In a palm-sized drone, a soft pouch cell lies over a circuit board full of small chips. Something must fill the gap, press the cell up against its holder and stop it sliding. Positions are from the board's centre.

- The gap from board to cell is 1.6 mm. Chips in it stand up to 1 mm high.
- Push on the cell: 3 to 5 N. The holder's contacts let go at about 6 N.
- The cell's flat underside is 16.4 mm wide and runs from y = -11.2 to y = 10.2, where it begins to curve up gently.
- Solder tails begin at x = ±9.1 mm.
- An inertial sensor at (0, 2) must carry no load from the cell.
- A barometer at (5.3, 6.4) must stay open to the outside air.
- It has to stay on the board when the cell is changed.
- A thumb may press on the cell with 30 N.
- 10,000 a year, indoors.

Foam suits a gap full of chips, since it packs round them and still pushes evenly. I take self-adhesive open-cell polyurethane, 2.4 mm thick, with a non-slip face toward the cell. Squeezed by a third to 1.6 mm, it presses with about 3.6 N. Under a 30 N thumb it gives roughly 0.4 mm more, packed over the chips.

The outline is 16 x 22 mm, which covers nearly all the flat of the cell, reaches just past it at the rear and stays 1.1 mm from the solder tails. A window of 6.5 x 5 mm surrounds the inertial sensor. From it a slot 4 mm wide runs past the barometer to the pad's edge, so neither foam nor adhesive closes the port. Window and slot form one opening, and the pad stays in one piece.

The shape is flat with straight walls, so a steel-rule die cuts it from strip in one stroke. All corners have a 1 mm radius, which the bent rule can follow.

The model, in CadQuery:

```python
"""Battery pad. The origin is the centre of its adhesive face, which lies on the board at (0, 0.5) from the board's centre."""

import cadquery as cq

PAD_W, PAD_L, PAD_Y, PAD_R = 16, 22, 0.5, 1  # it lies between the board's parts and the flat of the pouch
PAD_T = 2.4
SENSOR_Y, PAD_WINDOW_W, PAD_WINDOW_L = 2, 6.5, 5  # a window keeps the pad off the inertial sensor
BAROMETER_AT, PAD_VENT_W = (5.3, 6.4), 4  # a slot from the window to the pad's edge leaves the barometer's port open to the air

pad = (
    cq.Workplane("XY")
    .rect(PAD_W, PAD_L)
    .extrude(PAD_T)
    .moveTo(0, SENSOR_Y - PAD_Y)
    .rect(PAD_WINDOW_W, PAD_WINDOW_L)
    .cutBlind(PAD_T)
    .moveTo(PAD_W / 2, BAROMETER_AT[1] - PAD_Y)
    .rect(PAD_W, PAD_VENT_W)
    .cutBlind(PAD_T)
    .edges("|Z")
    .fillet(PAD_R)
)

result = pad
```
